- Middle gear of three in a robot's wrist; it passes the drive on between two equal gears.
- **Mates:** both have 42 teeth, module 1.5, 10 mm wide, with axes 70.5 mm to either side.
- **Bearing:** a single ball bearing 6000 C3, 10 x 26 x 8; its extra play allows for a press fit of the outer ring. Its inner ring sits on a fixed screw, from 4 to 12 mm above the floor of the gear room.
- The mates' teeth lie from 3 to 13 mm above that floor.
- **Room:** a round pocket 85 mm across and 20 deep. The screw's head is 16 mm across and starts at 12 mm.
- **Load:** 350 N on each mesh, reversing, at up to 3,200 rpm, in grease.
- The outer ring must not creep or come out.
- Finishing of hardened teeth is bought outside.
- 600 a year.

With mates of 42 teeth at 70.5 mm, this gear has 52 teeth and is 81 mm over the tips, 2 mm clear of the pocket all round.

Only one bearing carries it, so tipping is the danger. I put the bearing's middle exactly under the middle of the 10 mm teeth; the two meshes then push in its own plane, with 700 N together.

The outer ring is pressed into a 25.98 mm seat. On one side it rests against a lip with a 23 mm hole, on the other a circlip holds it. Lip and groove need more length than the teeth offer, so a 36 mm hub stands out 1 mm below and 2.5 mm above. That leaves 4.4 mm of steel outside the groove, and the screw's head fits inside the bore.

Each tooth is bent both ways in every turn and must not wear. So it is 16MnCr5, turned, hobbed and case-hardened. The seat is ground, and the flanks are honed true to it.

CAD program (build123d, mm):

```python
"""Wrist idler gear. z = 0 is the lower face of its teeth, 3 mm above the floor of the gear room."""

import math
from typing import NamedTuple
from build123d import *

WAYS = {"+X": (1, 0, 0), "-X": (-1, 0, 0), "+Y": (0, 1, 0), "-Y": (0, -1, 0), "+Z": (0, 0, 1), "-Z": (0, 0, -1)}
PITCH = {3: 0.5, 4: 0.7, 5: 0.8, 6: 1, 8: 1.25, 10: 1.5, 12: 1.75, 16: 2, 20: 2.5}
STOCK = 4  # on the cast faces that are machined
LEAD_IN = 0.6
EDGE_BREAK = 0.4
GRIP = 0.02  # N7, round a bearing's outer ring or a pressed pin
CLIP_PLAY = 0.1  # of a circlip in its groove
STANDING = (Align.CENTER, Align.CENTER, Align.MIN)


def on(way, x=0, y=0, z=0):
    """The face through a point that looks the named way."""
    return Plane((x, y, z), x_dir=(0, 0, 1) if way[1] == "X" else (1, 0, 0), z_dir=WAYS[way])


def polar(radius, angle):
    return radius * math.cos(math.radians(angle)), radius * math.sin(math.radians(angle))


def steps(start, *lengths):
    """Points (diameter, z) of a stepped outline, from pairs of a diameter and the z where it ends."""
    starts = [start, *(z for _, z in lengths)]
    return [p for z0, (d, z1) in zip(starts, lengths) for p in ((d, z0), (d, z1))]


CENTRE = [(0, 0)]


class Seat(NamedTuple):
    """A round pocket in a face, opened from a hole of diameter rough; a fit is H7 and has a lead-in."""
    face: Plane
    d: float
    depth: float
    rough: float = 0
    fit: bool = True


class Facing(NamedTuple):
    """A ring faced down to a plane; with spigot, what lies inside it stays as a register."""
    face: Plane
    d: float
    inner: float = 0
    stock: float = STOCK
    spigot: bool = False


class Flat(NamedTuple):
    """A rectangle with round corners, milled down to a plane; with rim, there is metal only so far in from its edge."""
    face: Plane
    width: float
    height: float
    radius: float
    stock: float = STOCK
    rim: float = 0


class Rim(NamedTuple):
    """Broken edges in a plane: the mouths of the openings at these places and the outlines of their faces, or else the outlines of all its faces.
    One that isn't drawn is cut all the same"""
    face: Plane
    at: list = []
    outline: bool = True
    drawn: bool = True

    def wires(self, faces):
        """The outlines, and the mouths."""
        flats = [f for f in faces.filter_by(GeomType.PLANE) if f.normal_at().dot(self.face.z_dir) > 0.9999 and abs(self.face.to_local_coords(f.center()).Z) < 0.01]
        openings = [(f, wire) for f in flats for wire in f.inner_wires()]
        chosen = [min(openings, key=lambda opening: (opening[1].bounding_box().center() - self.face.from_local_coords(place)).length) for place in self.at]
        outlines = [f.outer_wire() for f in flats if self.outline and (not chosen or any(f is host for host, _ in chosen))]
        return outlines, [wire for _, wire in chosen]


class Groove(NamedTuple):
    """For a circlip that lies on the face, in a bore or on a shaft of diameter seat."""
    face: Plane
    seat: float
    clip: tuple

    @property
    def inside(self):
        return self.clip.outside - self.seat < self.seat - self.clip.bore

    @property
    def d(self):
        return self.clip.outside if self.inside else self.clip.bore

    @property
    def width(self):
        return round(self.clip.width + CLIP_PLAY, 2)

    @property
    def land(self):
        """Its floor on a piece that lies along z: diameter, from, to."""
        return self.d, *sorted(self.face.offset(z).origin.Z for z in (0, self.width))


class Key(NamedTuple):
    """DIN 6885 A, or B with square ends, with the depths of its seat in the shaft and of its way in the hub."""
    width: float
    height: float
    length: float
    seat: float
    way: float
    square: bool = False

    @property
    def slot(self):
        return self.length + self.width * self.square


class Keyseat(NamedTuple):
    """On the +x side of a shaft of diameter d, with its middle at z; it may run into a shoulder of some height."""
    key: Key
    d: float
    z: float
    shoulder: float = 0


class Turned(NamedTuple):
    """Outside and bore as points (diameter, z) with z rising; square outer corners are chamfered by edge."""
    outside: list
    bore: list = []
    edge: float = LEAD_IN

    @property
    def outline(self):
        """The half section as points (radius, z), anticlockwise."""
        bore = self.bore or [(0, self.outside[0][1]), (0, self.outside[-1][1])]
        loop, out = [Vector(d / 2, z) for d, z in self.outside + bore[::-1]], []
        for before, p, after in zip(loop[-1:] + loop, loop, loop[1:] + loop[:1]):
            a, b = p - before, after - p
            size = min(self.edge, 0.45 * a.length, 0.45 * b.length)
            square = p.X > 0 and size > 0.15 and a.normalized().cross(b.normalized()).Z > 0.99
            out += [p - a.normalized() * size, p + b.normalized() * size] if square else [p]
        return [(p.X, p.Y) for p in out]


class Teeth(NamedTuple):
    """Spur teeth are hobbed to full thickness and case-hardened; the backlash is then honed off their flanks, to ISO 1328 grade 6"""
    module: float
    count: int
    width: float
    backlash: float = 0.08

    @property
    def pitch_d(self):
        return self.module * self.count

    @property
    def tip_d(self):
        return self.module * (self.count + 2)


class Bearing(NamedTuple):
    bore: float
    outside: float
    width: float

    @property
    def race(self):
        return self.bore + 0.32 * (self.outside - self.bore)


B6000 = Bearing(10, 26, 8)
IDLER_CLIP = Bearing(21.6, 27.2, 1.2)
IDLER_TEETH = Teeth(1.5, 52, 10)
IDLER_BEARING_Z, IDLER_HUB, IDLER_ENDS = (IDLER_TEETH.width - B6000.width) / 2, 36, (-1, IDLER_TEETH.width + 2.5)
WRIST_IDLER = Turned(steps(IDLER_ENDS[0], (IDLER_HUB, 0), (IDLER_TEETH.tip_d, IDLER_TEETH.width), (IDLER_HUB, IDLER_ENDS[1])),
                     steps(IDLER_ENDS[0], (23, IDLER_BEARING_Z), (B6000.outside - GRIP, IDLER_ENDS[1])), 0.4)
IDLER_GROOVE = Groove(on("+Z", z=IDLER_BEARING_Z + B6000.width), B6000.outside - GRIP, IDLER_CLIP)


def rod(d, z0, z1, face=Plane.XY, at=CENTRE, mode=Mode.ADD):
    with Locations(face.offset(z0)), Locations(*at):
        Cylinder(d / 2, z1 - z0, align=STANDING, mode=mode)


def bore(d, z0, z1, face=Plane.XY, at=CENTRE):
    rod(d, z0, z1, face, at, Mode.SUBTRACT)


def block(width, height, radius, z0, z1, face=Plane.XY, at=CENTRE, taper=0, mode=Mode.ADD):
    """A rectangle with round corners, extruded from z0 to z1."""
    for place in at:
        with BuildSketch(face.offset(z0), mode=Mode.PRIVATE) as outline, Locations(place):
            RectangleRounded(width, height, radius) if radius else Rectangle(width, height)
        extrude(outline.sketch, z1 - z0, taper=taper, mode=mode)


def spun(points, face=Plane.XY, mode=Mode.ADD):
    """Points (diameter, z) or (diameter, z, fillet), revolved about the face's normal."""
    with BuildSketch(Plane(face.origin, face.x_dir, -face.y_dir), mode=Mode.PRIVATE) as half:
        with BuildLine():
            Polyline([(d / 2, z) for d, z, *_ in points], close=True)
        make_face()
        for d, z, radius in (p for p in points if len(p) == 3):
            fillet(half.vertices().sort_by_distance((d / 2, z, 0))[0], radius)
    revolve(half.sketch, Axis(face.origin, face.z_dir), mode=mode)


def turn(shape):
    spun([(2 * r, z) for r, z in shape.outline])


def key_shape(seat, height, mode):
    with BuildSketch(on("+X", seat.d / 2 - seat.key.seat, 0, seat.z), mode=Mode.PRIVATE) as outline:
        Rectangle(seat.key.length, seat.key.width) if seat.key.square and mode == Mode.ADD else SlotOverall(seat.key.slot, seat.key.width)
    extrude(outline.sketch, height, mode=mode)


def keyway(key, d, z0, z1):
    block(d / 2 + key.way, key.width, 0, z0, z1, at=[((d / 2 + key.way) / 2, 0)], mode=Mode.SUBTRACT)


def machine(cuts):
    """Takes a piece's list of faces, seats and holes out of it."""
    for c in cuts:
        if isinstance(c, Flat):
            block(c.width, c.height, c.radius, 0, c.stock + 1, c.face, mode=Mode.SUBTRACT)
        elif isinstance(c, Facing):
            inside = [(c.inner - 2 * LEAD_IN - 2, c.stock + 1), (c.inner, c.stock - LEAD_IN)] if c.spigot else [(c.inner, c.stock + 1)]
            spun([(c.inner, 0), (c.d, 0), (c.d, c.stock + 1), *inside], c.face, Mode.SUBTRACT)
        elif isinstance(c, Seat):
            mouth = [(c.d, -LEAD_IN), (c.d + 2 * LEAD_IN + 0.4, 0.2)] if c.fit else [(c.d, 0.2)]
            spun([(0, -c.depth), (c.d, -c.depth), *mouth, (0, 0.2)], c.face, Mode.SUBTRACT)
        elif isinstance(c, Groove):
            clear = c.seat + (-1 if c.inside else 1)
            spun([(c.d, 0), (clear, 0), (clear, c.width), (c.d, c.width)], c.face, Mode.SUBTRACT)
        elif isinstance(c, Rim):
            if c.drawn:
                chamfer([edge for wires in c.wires(faces()) for wire in wires for edge in wire.edges()], EDGE_BREAK)
        elif isinstance(c, Keyseat):
            key_shape(c, c.key.height + c.shoulder, Mode.SUBTRACT)
        else:
            if c.sink:
                bore(c.sink, 0, c.above, c.face, c.at)
            if c.d:
                bore(c.d, -c.depth, 0, c.face, c.at)
            if c.drilled > c.depth:
                bore(c.d - (PITCH[c.d] if c.kind == "tap" else 0.2), -c.drilled, -c.depth, c.face, c.at)


def tooth_angle(module, count, backlash, radius):
    """Half the angle that a 20 degree involute tooth takes up at a radius, in degrees."""
    involute = lambda a: math.tan(a) - a
    pitch_r, pressure = module * count / 2, math.radians(20)
    roll = math.acos(min(1, pitch_r * math.cos(pressure) / radius))
    return math.degrees((math.pi * module / 2 - backlash) / (2 * pitch_r) + involute(pressure) - involute(roll))


def tooth_gap(module, count, backlash):
    """The gap between two teeth, about +x."""
    radii = [module * (count / 2 + k) for k in (-1.25, -0.7, -0.2, 0.4, 1.1)]
    flank = [polar(r, 180 / count - tooth_angle(module, count, backlash, r)) for r in radii]
    other, beyond = [(x, -y) for x, y in flank], (radii[-1] + module, 0)
    with BuildSketch(mode=Mode.PRIVATE) as gap:
        with BuildLine():
            Spline(flank)
            Polyline(flank[-1], beyond, other[-1])
            Spline(other)
            Line(other[0], flank[0])
        make_face()
    return gap.sketch.face()


def cut_teeth(teeth, z=0):
    """Spur teeth from z upward, with a tooth on +x."""
    gap = Solid.extrude(tooth_gap(teeth.module, teeth.count, teeth.backlash), (0, 0, teeth.width + 2))
    with Locations((0, 0, z - 1)), PolarLocations(0, teeth.count, 180 / teeth.count):
        add(gap, mode=Mode.SUBTRACT)


shape = WRIST_IDLER
teeth = IDLER_TEETH
z = 0
cuts = [IDLER_GROOVE]
key = None

with BuildPart() as gear:
    turn(shape)
    machine(cuts)
    if key:
        keyway(key, shape.bore[0][0], shape.bore[0][1], shape.bore[-1][1])
    cut_teeth(teeth, z)

result = gear.part
```
